- Centre of a driven rear wheel on a small radio-controlled car that also flies. It links axle, soft tread and a decorative face.
- Datum: middle of the tread on the wheel's axis, outboard positive.
- Axle: 1.8 mm steel, knurled, ending at −1.5 mm. The wheel must always end up at the same place on it.
- The bearing's face is at −6.0 mm and must not be rubbed in normal running, in which the axle floats 0.15 mm each way.
- Tread: soft, moulded onto this part, 40 mm outside and 8.4 mm wide; it needs the space beyond 18.55 mm radius and, from 3.2 mm outboard, beyond 16 mm.
- Face: a disc of 15.9 mm radius whose back lies at −0.6 mm. It has five 8.4 mm see-through holes at 9.4 mm radius, and five 1.4 mm pegs, 0.9 mm long, at 14 mm radius and 24° clockwise from the nearest hole, seen from outboard.
- Loads: 7.9 mN·m at stall, 0.3 N on the tread, and falls.
- 400,000 a year.

The hub must be stiff, light and able to stand the moulding of a soft tread over it. It is injection moulded ABS.

A 5 mm boss holds a blind bore, 4.2 mm deep and 1.77 mm across. The wheel is pressed on until the axle meets the floor, which fixes its place. The boss ends at −5.7 mm, 0.3 mm from the bearing. A notch in its end sinks the gate by 0.5 mm, so the gate's stub cannot rub there.

A 0.9 mm web gives the face a flat seat at −0.6 mm. Its five openings are 9.4 mm across, 1 mm more than the face's holes, so that no cement shows through them. Small holes at 14 mm radius take the pegs and set the face's angle.

Five spokes, 1.1 mm wide, run between the openings, stiffen the web, and reach out to a hoop 1 mm thick. The hoop carries the tread from −0.6 to 3.2 mm. The tread's inboard 3.6 mm overhangs it and is left to flex.

CAD program (FreeCAD, mm):

```python
"""Rear hub."""

import math
import FreeCAD as App
import Part
from FreeCAD import Vector

WHEEL_X = 79.3  # middle of the tread
WALL = 0.9
DRAFT = 1.0
GATE_SUNK = 0.5  # a gate beside a face that runs or stops lies this deep, so that its vestige stays clear
AXLE_BOSS_X = 73.3
REAR_AXLE_D = 1.8
END_PLAY = 0.15
TYRE_W = 8.4
TREAD_INSIDE_R, HOOP_T = 18.55, 1  # a rear wheel's soft tread, and the hoop that carries it
RIM_R, WEB_R, WEB_Z, SPOKES, SPOKE_W, SPOKE_Z = 16, 15.85, -0.6, 5, 1.1, -2.8
HOLE_D = 8.4
HOLE_R = 9.4
WHEEL_HUB_D, WHEEL_GRIP, WHEEL_HUB_Z = 5, 0.03, AXLE_BOSS_X + 2 * END_PLAY - WHEEL_X
FLANGE_Z = TYRE_W / 2 - 1
FACE_PEG_D, FACE_PEG_R, FACE_PEG_ANGLE = 1.4, 14, 48
WHEEL_BORE_Z = WEB_Z - WALL  # the bore is blind, and the wheel is pressed on until its axle meets this floor

ORIGIN, UP = Vector(0, 0, 0), Vector(0, 0, 1)


def lean(height, draft=DRAFT):
    return abs(height) * math.tan(math.radians(draft))


def block(xs, ys, z0, z1, draft=DRAFT):
    """A block or pocket, xs by ys at z0, that grows by its draft toward z1."""
    (x0, x1), (y0, y1) = sorted(xs), sorted(ys)
    rims = []
    for z, g in ((z0, 0), (z1, lean(z1 - z0, draft))):
        corners = [Vector(x0 - g, y0 - g, z), Vector(x1 + g, y0 - g, z), Vector(x1 + g, y1 + g, z), Vector(x0 - g, y1 + g, z)]
        rims.append(Part.makePolygon(corners + corners[:1]))
    return Part.makeLoft(rims, True, True)


def about(middle, size):
    return middle - size / 2, middle + size / 2


def turned(outline, seam=0):
    """The solid that an (r, z) outline sweeps about z, with its seam at an angle."""
    points = [Vector(r, 0, z) for r, z in outline]
    face = Part.Face(Part.makePolygon(points + points[:1]))
    return face.revolve(ORIGIN, UP, 360).rotated(ORIGIN, UP, seam)


def blind_bore(d, mouth, floor):
    """A bore whose floor stops the shaft that is pressed in, with a lead-in."""
    r = d / 2
    return turned([(0, mouth), (r + lean(0.4, 30), mouth), (r, mouth + math.copysign(0.4, floor - mouth)), (r, floor), (0, floor)])


def face_seat():
    side = TYRE_W / 2
    return turned([(0, WEB_Z), (WEB_R, WEB_Z), (RIM_R, side - 0.25), (RIM_R + 0.2, side), (0, side)])


def holes(d, r, start=0):
    """A ring of holes through the web."""
    cylinders = []
    for k in range(SPOKES):
        a = math.radians(start + k * 360 / SPOKES)
        cylinders.append(Part.makeCylinder(d / 2, WALL, Vector(r * math.cos(a), r * math.sin(a), WEB_Z - WALL)))
    return cylinders


def wheel_centre(reach, axle_d):
    """Hub, web and spokes."""
    back = WEB_Z - WALL
    part = turned([(0, WHEEL_HUB_Z), (WHEEL_HUB_D / 2 - 0.2, WHEEL_HUB_Z), (WHEEL_HUB_D / 2, back), (WEB_R - 0.1, back), (WEB_R, WEB_Z), (0, WEB_Z)], SPOKE_ANGLE)
    spoke = block((1.6, reach), about(0, SPOKE_W), SPOKE_Z, FLANGE_Z)
    part = part.multiFuse([spoke.rotated(ORIGIN, UP, SPOKE_ANGLE + k * 360 / SPOKES) for k in range(SPOKES)]).removeSplitter()
    part = part.cut(face_seat())
    part = part.cut(blind_bore(axle_d - WHEEL_GRIP, WHEEL_HUB_Z, WHEEL_BORE_Z))
    part = part.cut(block((0, WHEEL_HUB_D), about(0, 1.2), WHEEL_HUB_Z + GATE_SUNK, WHEEL_HUB_Z, 10))  # for the gate
    for hole in holes(HOLE_D + 1, HOLE_R):  # so that no cement shows in the face's holes
        part = part.cut(hole)
    for hole in holes(FACE_PEG_D + 0.2, FACE_PEG_R, FACE_PEG_ANGLE):
        part = part.cut(hole)
    return part.removeSplitter()


SPOKE_ANGLE = 180 / SPOKES  # the first spoke, which also hides the seams of the web and the hoop
top = TREAD_INSIDE_R - 0.1
foot = top + 0.15 * (FLANGE_Z - WEB_Z) / (FLANGE_Z + TYRE_W / 2)
hoop = turned([(foot - HOOP_T, WEB_Z), (foot, WEB_Z), (top, FLANGE_Z), (top - HOOP_T, FLANGE_Z)], SPOKE_ANGLE)
hub = wheel_centre(TREAD_INSIDE_R - 0.5, REAR_AXLE_D).fuse(hoop).removeSplitter()

result = hub
Part.show(result)
```
